At each corner of the drone's frame a landing leg has to be held upright between two deck plates. The leg is a 22.225 mm aluminium tube, pushed in from below and cross-drilled 5.5 mm at mid-height, on the line toward the frame's middle. It must come out again with a hand tool.

Take the leg's axis as datum. The plates are 52 mm apart. Each has two M5 holes 19 mm from the axis, 45° to either side of the line to the frame's middle. Frame rails end 27 mm from the axis along both of those directions.

In a 5 g landing the leg pushes up with 466 N and, because its foot stands up to 154 mm to the side, brings up to 72 N·m. There must be no rattle in flight. Mud, fertiliser and wash water get in. We need 8,000 a year.

The outline is the same over the full height, so a 6061-T6 extrusion sawn to 52 mm gives it: a 30 mm barrel with two 12 mm lobes for the plate screws. The lobes reach 25 mm from the axis and clear the rails by 2 mm.

A close bore would jam on a bent and painted tube, and a loose one would rattle. I drill the 21.5 mm extruded core out to 22.6 mm, 0.4 mm over the leg, and slit one side by 2.5 mm. An M5 cross screw passes through the leg and draws the barrel shut. Closing 0.4 mm of play takes π × 0.4 = 1.3 mm of the slit, so it never bottoms.

The screw's head bears on a flat that is extruded with the section, and its thread is in the opposite wall, so no nut is needed. A 1 mm lead-in at the bottom guides the leg. Both ends of each lobe are tapped M5, 10 mm deep.

CAD program (CadQuery, mm):

```python
"""Leg seat. Corner post of the frame; +x points to the frame's middle."""

import math
import cadquery as cq

PITCH = {3: 0.5, 4: 0.7, 5: 0.8, 6: 1.0, 8: 1.25}  # metric coarse threads
CLEAR = {3: 3.4, 4: 4.5, 5: 5.5, 6: 6.6}  # clearance holes
BAY_H = 52
SEAT_R, SEAT_LOBE, SEAT_LOBE_R, SEAT_FLAT = 15, 19, 6, 14.5
SEAT_BORE, SEAT_LEAD_IN, SEAT_SLIT = 22.622, 1, 2.5  # drilled 57/64 inch; the cross screw draws the slit seat onto the leg


def turned(point, angle, about=(0, 0)):
    c, s = math.cos(math.radians(angle)), math.sin(math.radians(angle))
    return (about[0] + point[0] * c - point[1] * s, about[1] + point[0] * s + point[1] * c)


def tapped(size, depth):
    """A blind tapped hole that runs down from z = 0, drilled three pitches deeper than its thread."""
    return (
        cq.Workplane("XY")
        .circle(size / 2)
        .extrude(-depth)
        .faces("<Z")
        .workplane()
        .circle((size - PITCH[size]) / 2)
        .extrude(3 * PITCH[size])
        .val()
    )


SEAT_SCREWS = [turned((SEAT_LOBE, 0), a) for a in (-45, 45)]


def seat_section():
    lean = math.degrees(math.acos((SEAT_R - SEAT_LOBE_R) / SEAT_LOBE))
    low, high = SEAT_SCREWS
    lobe = (SEAT_LOBE_R, 0)
    return (
        cq.Workplane("XY")
        .moveTo(*turned((SEAT_R, 0), 45 + lean))
        .threePointArc((-SEAT_R, 0), turned((SEAT_R, 0), -45 - lean))
        .lineTo(*turned(lobe, -45 - lean, low))
        .threePointArc(turned(lobe, (-45 - lean) / 2, low), turned(lobe, 0, low))
        .lineTo(*turned(lobe, 0, high))
        .threePointArc(turned(lobe, (45 + lean) / 2, high), turned(lobe, 45 + lean, high))
        .close()
    )


seat = (
    seat_section()
    .extrude(BAY_H / 2, both=True)
    .cut(cq.Workplane("XY", origin=(-SEAT_FLAT - 5 / 2, 0, 0)).box(5, 20, BAY_H))
    .faces("<Z")
    .workplane(origin=(0, 0, 0))
    .cskHole(SEAT_BORE, SEAT_BORE + 2 * SEAT_LEAD_IN, 90)
    .cut(cq.Workplane("XY").box(SEAT_SLIT, 2 * SEAT_R, BAY_H, centered=(True, False, True)))
)

screw_hole = tapped(5, 10)
for end in ("<Z", ">Z"):  # lower end, upper end
    seat = (
        seat.faces(end)
        .workplane(origin=(0, 0, 0))
        .pushPoints(SEAT_SCREWS)
        .cutEach(lambda loc: screw_hole.moved(loc), True)
    )

seat = seat.cut(cq.Workplane("YZ").circle(2.5).extrude(30))  # M5 for the cross screw
seat = seat.cut(cq.Workplane("YZ").circle(CLEAR[5] / 2).extrude(-30))

result = seat
```
